The body of a 100 W servo motor bolts to a machine and holds stator and front bearing; 60,000 a year, mounted at 42 mm pitch. Rearward from the mounting face, on the shaft axis, it meets a 30 H7 machine bore 3 mm ahead, two M4 screws on a 46 mm circle at 45 and 225 degrees, driven from behind, a 9 mm shaft, a 9 x 20 x 6 bearing at 0.5 mm behind a spring washer 0.85 mm high, a 36.94 mm stator stack at 9 to 36.3 mm with windings forward to 4.5 mm, in a ring of 24.7 mm inside and 33.6 mm outside diameter, and a 36.98 mm bracket spigot at 49 mm. A 20.6 x 23 mm cable cap, centred 8 mm to the side at 38.5 mm, sits 21.8 mm above the axis and takes wires in at 44.2 mm; the bearing presses with 94 N and the stator turns with 1.11 N m.

Flange, frame and cable pad form one A380 die casting, so bearing seat and stator bore need no joint between them. The bores are machined from the rear, and the pilot is turned on them.

Behind the 5 mm flange, two corners are scooped at 3.6 mm radius to pass the 7 mm heads of the M4 screws. This leaves 0.9 mm of wall over the stator, and 0.78 mm at the undercut beside its shoulder, too little for a shrink fit. The bore is therefore 37 mm, for a stack slid in on adhesive against a shoulder at 9 mm.

The bearing's boss, 24 mm across, reaches back to 6.8 mm inside the windings and saves length. Round it, a cast pocket goes forward to 2.8 mm, 1.7 mm clear of the windings. Six low ribs there key the potting, which backs up the bond. A 10 x 5 mm slot admits the wires, and the shaft hole is 10.5 mm. Two of the cap's four M2 holes, 1 mm to the side of the axis, break into the bore, for only 3.3 mm of metal covers it there; the cap's gasket seals round their mouths, and a coat on the screws seals the threads.

CAD program (CadQuery, mm):

```python
"""Housing. z runs rearward along the shaft from the mounting face, y up toward the cable pad; seen from behind, x points right."""

import cadquery as cq
from math import atan2, cos, degrees, hypot, radians, remainder, sin, tan

FRAME, CORNER_R, EAR, FLANGE_CHAMFER = 40, 2, 5, 0.4
MOUNT_PCD, MOUNT_HOLE, MOUNT_ANGLE = 46, 4.3, 45
PILOT_D, PILOT_H, SHAFT_HOLE = 30, 3, 10.5
SCOOP_R, SCOOP_FLARE, SCOOP_WALL, CREASE, LIP_R = 3.6, 3, 1, 12.2, 0.4
HALF = FRAME / 2
CHAMFER, LEAD_IN = 0.3, 0.5
TAP_DRILL = {1.6: 1.25, 2: 1.6, 2.5: 2.05, 3: 2.5}
STATOR_D = 37
STACK_FRONT = 9
SLOTS = 12
SLOT_PITCH = 360 / SLOTS
FRONT_BEARING = (9, 20, 6)
FRONT_BEARING_Z = 0.5
SEAT_PLAY = 0.01
WAVE_FITTED = 0.85
HOUSING_L = 49
PAD_TOP, PAD_FRONT, PAD_RAMP, PAD_FAR, PAD_DRAFT, PAD_BLEND = 21.8, 25.2, 60, 4.5, 3, 0.5
FLOOR_Z = 2.8
BOSS_END = 6.8
BOSS_D = 24
CHAMBER_D = 36
CHAMBER_Z = 7
POCKET_D, UNDERCUT, UNDERCUT_L, MOUTH_L = 35.2, 0.12, 0.6, 0.5
POCKET_RIBS, POCKET_RIB, RIB_DRAFT, RIB_ROOT_R = 6, (1.6, 1.3), 6, 0.5
SEAT_FLOOR = FRONT_BEARING_Z - WAVE_FITTED
WINDOW, WINDOW_AT, WINDOW_DEPTH = (10, 5), (-7.3, 44.2), 8.5  # leads the phase wires in behind the stator's terminal pins, which end at z = 42.8
BRACKET_PCD, BRACKET_ANGLE = 44, 135
COVER_SCREW_AT = (17.6, 10.3)
EARTH_AT = (-13, 39.2)
BRACKET_TAP, COVER_TAP, CAP_TAP, EARTH_TAP = (6.9, 7.9), (5.5, 6.4), (3.4, 4.05), (4.8, 5.6)  # depths of thread and drill
CAP_AT = (-8, 38.5)
CAP_SCREWS_X = (-4.6, 7.5)
CAP_SCREW_Y = 9


def polar(r, angle):
    return r * cos(radians(angle)), r * sin(radians(angle))


def slope(length, angle):
    return length * tan(radians(angle))


MOUNT_HOLES = [polar(MOUNT_PCD / 2, MOUNT_ANGLE + turn) for turn in (0, 180)]
BRACKET_SCREWS = [polar(BRACKET_PCD / 2, BRACKET_ANGLE + turn) for turn in (0, 180)]
COVER_SCREWS = [(i * COVER_SCREW_AT[0], j * COVER_SCREW_AT[1]) for i, j in ((1, 1), (-1, 1), (-1, -1), (1, -1))]
CAP_SCREWS = [(x, j * CAP_SCREW_Y) for x in CAP_SCREWS_X for j in (-1, 1)]
REAR_PLANE = cq.Plane((0, 0, HOUSING_L), (1, 0, 0), (0, 0, 1))
CAP_PLANE = cq.Plane((CAP_AT[0], PAD_TOP, CAP_AT[1]), (0, 0, 1), (0, 1, 0))
EARTH_PLANE = cq.Plane((EARTH_AT[0], PAD_TOP, EARTH_AT[1]), (0, 0, 1), (0, 1, 0))
WINDOW_PLANE = cq.Plane((WINDOW_AT[0], PAD_TOP, WINDOW_AT[1]), (1, 0, 0), (0, 1, 0))


def tapped_holes(plane, points, d, thread, drill, flat=False):
    """Tapped holes that enter at the plane and run against its normal."""
    r = TAP_DRILL[d] / 2
    tip = 0 if flat else slope(r, 20)
    hole = (
        cq.Workplane("XZ")
        .polyline([(0, 0), (d / 2, 0), (d / 2, -thread), (r, -thread), (r, -drill), (0, -drill - tip)])
        .close()
        .revolve(360, (0, 0, 0), (0, 1, 0))
        .val()
    )
    return cq.Workplane(plane).pushPoints(points).eachpoint(lambda loc: hole.moved(loc), True)


def scooped_frame():
    """The square frame, scooped at two corners so that a key reaches the mounting screws."""
    centre = cq.Vector(*MOUNT_HOLES[0])
    root = centre + cq.Vector(*polar(SCOOP_R, -MOUNT_ANGLE - SCOOP_FLARE))
    lip = root + cq.Vector(*polar(SCOOP_WALL, MOUNT_ANGLE - SCOOP_FLARE))
    bottom = centre - cq.Vector(*polar(SCOOP_R, MOUNT_ANGLE))
    side = [(root.x, root.y), (lip.x, lip.y), (HALF, CREASE), (HALF + 1, CREASE)]
    scoop = (
        cq.Workplane("XY", origin=(0, 0, EAR))
        .polyline([*side, (HALF + 1, HALF + 1), *[(y, x) for x, y in reversed(side)]])
        .threePointArc((bottom.x, bottom.y), (root.x, root.y))
        .close()
        .extrude(HOUSING_L - EAR)
    )
    return (
        cq.Workplane("XY", origin=(0, 0, EAR))
        .rect(FRAME, FRAME)
        .extrude(HOUSING_L - EAR)
        .edges("|Z")
        .fillet(CORNER_R)
        .cut(scoop)
        .cut(scoop.rotate((0, 0, 0), (0, 0, 1), 180))
        .edges("|Z")
        .filter(lambda e: abs(hypot(e.Center().x, e.Center().y) - lip.Length) < 0.001)
        .fillet(LIP_R)
    )


def housing_body():
    """Flange, frame and cap pad."""
    foot = HALF - CORNER_R
    flange = (
        cq.Workplane("XY")
        .rect(FRAME, FRAME)
        .extrude(EAR)
        .edges("|Z")
        .fillet(CORNER_R)
        .faces("<Z")
        .edges()
        .chamfer(FLANGE_CHAMFER)
    )
    lean = slope(PAD_TOP - foot, PAD_DRAFT)
    ramp_foot = PAD_FRONT + (foot - PAD_TOP) / slope(1, PAD_RAMP)
    ramp = (
        cq.Workplane("YZ")
        .polyline([(foot, ramp_foot), (PAD_TOP, PAD_FRONT), (PAD_TOP, 2 * HOUSING_L), (foot, 2 * HOUSING_L)])
        .close()
        .extrude(FRAME, both=True)
    )
    pad = (
        cq.Workplane("XY")
        .polyline([(-HALF, foot), (PAD_FAR + 4 * lean, foot), (PAD_FAR, PAD_TOP), (lean - HALF, PAD_TOP)])
        .close()
        .extrude(HOUSING_L)
        .intersect(ramp)
    )
    on_top = cq.selectors.BoxSelector((-foot, HALF - 0.01, PAD_FRONT - 2), (2 * PAD_FAR, HALF + 0.01, HOUSING_L - 1))
    return flange.union(scooped_frame()).union(pad).edges(on_top).fillet(PAD_BLEND)


POCKET = [(BOSS_D / 2, BOSS_END), (BOSS_D / 2 + 0.4, FLOOR_Z), (POCKET_D / 2 - 0.3, FLOOR_Z), (POCKET_D / 2, CHAMBER_Z)]
FRONT_SEAT_D = FRONT_BEARING[1] + SEAT_PLAY
PILOT = [(PILOT_D / 2 - CHAMFER, -PILOT_H), (PILOT_D / 2, CHAMFER - PILOT_H), (PILOT_D / 2, 0)]
FRONT_SEAT = [(FRONT_SEAT_D / 2 + LEAD_IN, BOSS_END), (FRONT_SEAT_D / 2, BOSS_END - LEAD_IN), (FRONT_SEAT_D / 2, SEAT_FLOOR), (SHAFT_HOLE / 2, SEAT_FLOOR)]
STATOR_SEAT = [(STATOR_D / 2 + CHAMFER, HOUSING_L), (STATOR_D / 2, HOUSING_L - MOUTH_L), (STATOR_D / 2, STACK_FRONT + 2 * UNDERCUT_L),
               (STATOR_D / 2 + UNDERCUT, STACK_FRONT + UNDERCUT_L), (STATOR_D / 2 + UNDERCUT, STACK_FRONT), (CHAMBER_D / 2, STACK_FRONT), (CHAMBER_D / 2, CHAMBER_Z)]


def ribbed_room(points):
    """A round room that takes in the pocket. Its ribs stand between the coils and key the potting, which backs up the stator's bond."""
    (w, h), foot = POCKET_RIB, FLOOR_Z - 1
    lean = slope(h + 1, RIB_DRAFT)
    rib = (
        cq.Workplane("XZ", origin=(0, BOSS_D / 2 - 1, 0))
        .polyline([(-w / 2 - lean, foot), (w / 2 + lean, foot), (w / 2, FLOOR_Z + h), (-w / 2, FLOOR_Z + h)])
        .close()
        .extrude(-((POCKET_D - BOSS_D) / 2 + 2))
        .edges("|Y and >Z")
        .fillet(0.6)
        .val()
    )
    ribs = (
        cq.Workplane("XY")
        .polarArray(0, SLOT_PITCH / 2, 360, POCKET_RIBS)
        .eachpoint(lambda loc: rib.moved(loc), True)
    )
    floor_corners = cq.selectors.BoxSelector((BOSS_D / 2, FLOOR_Z - 0.1, -1), (POCKET_D / 2, FLOOR_Z + 0.1, 1))
    profile = cq.Sketch().polygon([*points, points[0]]).vertices(floor_corners).fillet(1)

    def at_rib_root(edge):
        """True for the edges where a rib meets the pocket, not for those along the rib's own top."""
        c = edge.Center()
        off_rib = remainder(degrees(atan2(c.y, c.x)) - 90 - SLOT_PITCH / 2, 360 / POCKET_RIBS)
        along_top = edge.geomType() == "LINE" and c.z > FLOOR_Z + 0.01
        return abs(off_rib) < 6 and FLOOR_Z - 0.01 < c.z < FLOOR_Z + h + 0.01 and not along_top

    return (
        cq.Workplane("XZ")
        .placeSketch(profile)
        .revolve(360, (0, 0, 0), (0, 1, 0))
        .cut(ribs)
        .edges()
        .filter(at_rib_root)
        .fillet(RIB_ROOT_R)
    )


pilot = cq.Workplane("XZ").polyline([(0, -PILOT_H), *PILOT, (0, 0)]).close().revolve(360, (0, 0, 0), (0, 1, 0))
room = ribbed_room([(0, -PILOT_H), (SHAFT_HOLE / 2, -PILOT_H), *reversed(FRONT_SEAT), *POCKET, *reversed(STATOR_SEAT), (0, HOUSING_L)])
window = cq.Workplane(WINDOW_PLANE).slot2D(*WINDOW).extrude(-WINDOW_DEPTH)
mount_holes = cq.Workplane("XY").pushPoints(MOUNT_HOLES).circle(MOUNT_HOLE / 2).extrude(EAR)

result = (
    housing_body()
    .union(pilot)
    .cut(room)
    .cut(window)
    .cut(mount_holes)
    .cut(tapped_holes(REAR_PLANE, BRACKET_SCREWS, 3, *BRACKET_TAP))
    .cut(tapped_holes(REAR_PLANE, COVER_SCREWS, 2, *COVER_TAP))
    .cut(tapped_holes(CAP_PLANE, CAP_SCREWS, 2, *CAP_TAP, flat=True))
    .cut(tapped_holes(EARTH_PLANE, [(0, 0)], 2, *EARTH_TAP, flat=True))
)
```
